The upper link of our lift arm is a metal fork with an open cable channel on top. It needs a visible lid, 150 a year. Measure along the link from its elbow pivot, and up from its axis.

The link's top is at 18 mm. Its prongs lie between 30 and 46 mm from the middle; they join at 85 mm, and the link narrows from 96 mm on to 25 mm each side at 178 mm. The elbow swings between the prongs. The channel runs from 97 to 452 mm and is at least 36 mm wide; its floor is 13 mm below the axis and 5 mm thick.

A 5 mm cable comes in over the left prong's end and leaves upward at 402 mm, 6 mm right of the middle. It ends in a plug 10 mm across, already fitted. A rod above comes down to 64 mm, and fingers need 25 mm under it. A moving post begins at 470 mm. Indoors; no load beyond a resting hand.

The lid follows a forked plan and hides a cable, which would ask for a long mould; at 150 a year that doesn't pay. It is printed in PA12 and painted, with 2 mm walls.

It runs from 8 to 455 mm and repeats the link's outline, so the edges line up and the elbow stays free. Its top is at 33 mm, which leaves 31 mm under the rod. Both ends slope down, and the upper edges are rounded.

No screw should show, so three come up through the channel's floor at 130, 250 and 370 mm. Posts of 8 mm reach down to that floor, and each screw pulls plastic straight against metal rather than bending the lid.

A notch in the left prong's end, open below, drops over the cable. The exit on top is a slot of 30 × 12 mm, wide enough to pass the 10 mm plug, so the lid comes off without cutting the cable.

CAD program (build123d, mm):

```python
"""Upper trim: the lid. X runs along the link from its elbow pivot, Y up from its axis, and Z to the link's right; UP and RIGHT below only name the program's Z and X."""

from build123d import *

def both_halves(points):
    """An outline that is symmetric about X, from its upper half."""
    return [*points, *[(x, -y, *radius) for x, y, *radius in reversed(points) if y]]


PILOT = 2.3
BOSS = 8
FORK_HALF = 30
FORK_PLAY = 0.04
UPPER_HALF_HEIGHT, UPPER_HALF, PRONG_HALF, FORK_END, TAPER_END, CROTCH = 18, 25, 46, 96, 178, 85
WRIST_SLOT = 15.1
WRIST_CROTCH = 470
CHANNEL_FLOOR, TRIM_SCREWS = -13, (130, 250, 370)
TRIM_X, TRIM_TOP, TRIM_SLOT = (8, 455), 33, (402, 6)
HARNESS_PLUG = (10, 23)
UP = (0, 0, 1)
DOWN = (0, 0, -1)
RIGHT = (1, 0, 0)
AHEAD = (0, 1, 0)
CUT = Mode.SUBTRACT


def outline(points, radius=0):
    """A closed outline; a point may name the radius of its own corner."""
    with BuildSketch() as sketch:
        with BuildLine():
            Polyline(*[p[:2] for p in points], close=True)
        make_face()
        for point in points:
            if corner := point[2] if len(point) > 2 else radius:
                fillet(sketch.vertices().sort_by_distance((*point[:2], 0))[0], corner)
    return sketch.sketch


def raised(sketch, z0, z1, mode=Mode.ADD, plane=Plane.XY):
    extrude(plane.offset(z0) * sketch, amount=z1 - z0, dir=plane.z_dir, mode=mode)


def rods(places, diameter, length, way=UP):
    return [Solid.make_cylinder(diameter / 2, length, Plane(place, z_dir=way)) for place in places]


def drill(places, diameter, depth, way=DOWN):
    add(rods(places, diameter, depth, way), mode=CUT)


TOP_VIEW = Plane(origin=(0, 0, 0), x_dir=RIGHT, z_dir=AHEAD)  # of an arm piece: its normal is the piece's Y


def upper_plan(start, end, inset=0):
    """The forked link from above."""
    prong, neck, slot = PRONG_HALF - inset, UPPER_HALF - inset, FORK_HALF + FORK_PLAY + inset
    half = [(CROTCH + inset, slot, 8 + inset), (start, slot, 0), (start, prong, 0), (FORK_END, prong, 40), (TAPER_END, neck, 40), (end, neck, 0)]
    if end > WRIST_CROTCH:
        half += [(end, WRIST_SLOT, 0), (WRIST_CROTCH, WRIST_SLOT, 8)]
    return outline(both_halves(half))


def trim_body(inset):
    start, end, top = TRIM_X[0] + inset, TRIM_X[1] - 2 * inset, TRIM_TOP - inset
    with BuildPart() as body:
        raised(upper_plan(start, end, inset), UPPER_HALF_HEIGHT, top, plane=TOP_VIEW)
        fillet([e for e in body.edges().group_by(Axis.Y)[-1] if start + 1 < e.center().X < end - 1], 7 - inset)
        raised(outline([(start, 0), (start, top - 6), (start + 30, top + 1, 40), (end - 35, top + 1, 60), (end, UPPER_HALF_HEIGHT + 3 - inset), (end, 0)]), -PRONG_HALF - 1, PRONG_HALF + 1, Mode.INTERSECT)
    return body.part


with BuildPart() as part:
    add(trim_body(0))
    add(trim_body(2), mode=CUT)
    add(rods([(x, CHANNEL_FLOOR, 0) for x in TRIM_SCREWS], BOSS, TRIM_TOP - 1 - CHANNEL_FLOOR, AHEAD))
    drill([(x, CHANNEL_FLOOR, 0) for x in TRIM_SCREWS], PILOT, 12, AHEAD)
    with BuildSketch(Plane((TRIM_X[0] - 1, UPPER_HALF_HEIGHT, -(FORK_HALF + PRONG_HALF) / 2), x_dir=AHEAD, z_dir=RIGHT)):
        SlotCenterToCenter(7, 7.5)
    extrude(amount=6, mode=CUT)
    with BuildSketch(Plane((TRIM_SLOT[0], TRIM_TOP - 4, TRIM_SLOT[1]), x_dir=RIGHT, z_dir=AHEAD)):
        SlotOverall(30, HARNESS_PLUG[0] + 2)
    extrude(amount=5, mode=CUT)

result = part.part
```
